Design the holder for a cooling fan inside a robot's column cover. The fan is 60 x 60 x 25 mm, weighs 64 g, has a 57 mm duct and four 4.3 mm holes 50 mm apart. It hangs on the rear face of a 40 x 40 mm upright profile with an 8 mm slot, which takes M5 slot nuts at any height. A 4 mm pin standing 5 mm out of that face sets the height and is the datum. The fan's axis lies 81 mm above the pin and points straight back; its near flange lies 50 mm behind the profile's face. Air must pass freely from the column side. The cover's inside is 104.5 mm in radius about the profile's axis. The robot crosses small sills; 200 are needed yearly.

The fan weighs only 0.6 N, so position and airflow decide the shape, not strength. A Z of 3.04 mm aluminium sheet does it with two bends: a leg on the profile, a short web, and an upright panel whose rear face lies 50 mm from the profile.

The leg has a 4.2 mm hole for the pin and two M5 clearance holes, 18 mm above and below it. The pin sets the height, and the screws only clamp.

The panel is 68 mm wide and opened to the fan's full 57 mm duct, so it blocks no air. That leaves 5.5 mm of metal at each side and about 4.6 mm between the duct and each 4.5 mm screw hole. The web lies 35 mm above the pin, which keeps the bend below the opening. Laser cutting makes all holes before bending; powder coat finishes it. The pin's hole is plugged for the coating: 0.08 mm on its wall would close it to 4.04 mm, too tight for a laser-cut hole on a 4 mm pin.

The model, in FreeCAD:

```python
"""Fan bracket. The origin lies on the profile's axis, level with the web's top and 35 mm above the pin; y points back and z up."""

import math

import FreeCAD as App
import Part
from FreeCAD import Vector

THIN = 1.52
SHEET = 3.04
BEND_R = {THIN: 1.5, SHEET: 4}  # inside radius for each thickness
CLEAR = {2: 2.4, 3: 3.4, 4: 4.5, 5: 5.5}  # clearance holes; holes at the thread's own size are tapped
COLUMN_W = 40
BRACKET_LEG, BRACKET_SCREWS, BRACKET_PIN = 61, (17, 53), 35
SEAT_PIN_HOLE = 4.2
FAN_REACH = 70
FAN_RISE = 46
FAN_P = 50  # pitch of the four screw holes
FAN_BORE = 57  # air duct's inner diameter
SIDES = (-1, 1)


def corners(w, h, x=0, y=0):
    return [(x + sx * w / 2, y + sy * h / 2) for sx in SIDES for sy in SIDES]


def rounded_outline(points, radii):
    """A polygon with a radius at each corner; 0 leaves it sharp."""
    points = [Vector(0, y, z) for y, z in points]
    bends = []
    for i, (point, radius) in enumerate(zip(points, radii)):
        back = (points[i - 1] - point).normalize()
        ahead = (points[(i + 1) % len(points)] - point).normalize()
        half = back.getAngle(ahead) / 2
        start = point + back * (radius / math.tan(half))
        middle = point + (back + ahead).normalize() * (radius / math.sin(half) - radius)
        end = point + ahead * (radius / math.tan(half))
        bends.append((radius, start, middle, end))
    edges = []
    for (radius, start, middle, end), following in zip(bends, bends[1:] + bends[:1]):
        if radius:
            edges.append(Part.Arc(start, middle, end).toShape())
        edges.append(Part.LineSegment(end, following[1]).toShape())
    return Part.Face(Part.Wire(edges))


def bent_section(points, t):
    """The section of a bent sheet: one face runs through the points, and the metal lies left of them."""
    p = [complex(*q) for q in points]
    ways = [(b - a) / abs(b - a) for a, b in zip(p, p[1:])]
    other = [p[0] + 1j * t * ways[0], *(q + 1j * t * (a + b) / (1 + (a / b).real) for q, a, b in zip(p[1:], ways, ways[1:])), p[-1] + 1j * t * ways[-1]]
    left = [(b / a).imag > 0 for a, b in zip(ways, ways[1:])]
    near, far = [BEND_R[t] + t * turn for turn in left], [BEND_R[t] + t * (not turn) for turn in left]
    return rounded_outline([(q.real, q.imag) for q in p + other[::-1]], [0, *near, 0, 0, *far[::-1], 0])


def leg_holes(depth):
    """A bracket's leg lies on the column's face, on a seat pin and two screws."""
    screws = [Part.makeCylinder(CLEAR[5] / 2, depth, Vector(0, 0, -z), Vector(0, 1, 0)) for z in BRACKET_SCREWS]
    pin = Part.makeCylinder(SEAT_PIN_HOLE / 2, depth, Vector(0, 0, -BRACKET_PIN), Vector(0, 1, 0))
    return [*screws, pin]


reach = FAN_REACH
width = 68
rise = FAN_RISE
above = 34
holes = [(0, 0, FAN_BORE), *((x, z, CLEAR[4]) for x, z in corners(FAN_P, FAN_P))]

section = bent_section([(reach - SHEET, rise + above), (reach - SHEET, 0), (COLUMN_W / 2, 0), (COLUMN_W / 2, -BRACKET_LEG)], SHEET)
bracket = section.translated(Vector(-width / 2, 0, 0)).extrude(Vector(width, 0, 0))

end_corners = [
    e for e in bracket.Edges
    if abs(abs(e.CenterOfMass.x) - width / 2) < 1e-4
    and min(abs(e.CenterOfMass.z - z) for z in (rise + above, -BRACKET_LEG)) < 1e-4
]
bracket = bracket.makeFillet(3, end_corners)

for hole in leg_holes(reach):
    bracket = bracket.cut(hole)
for x, z, d in holes:
    bracket = bracket.cut(Part.makeCylinder(d / 2, reach + 1, Vector(x, 0, rise + z), Vector(0, 1, 0)))

result = bracket
Part.show(result)
```
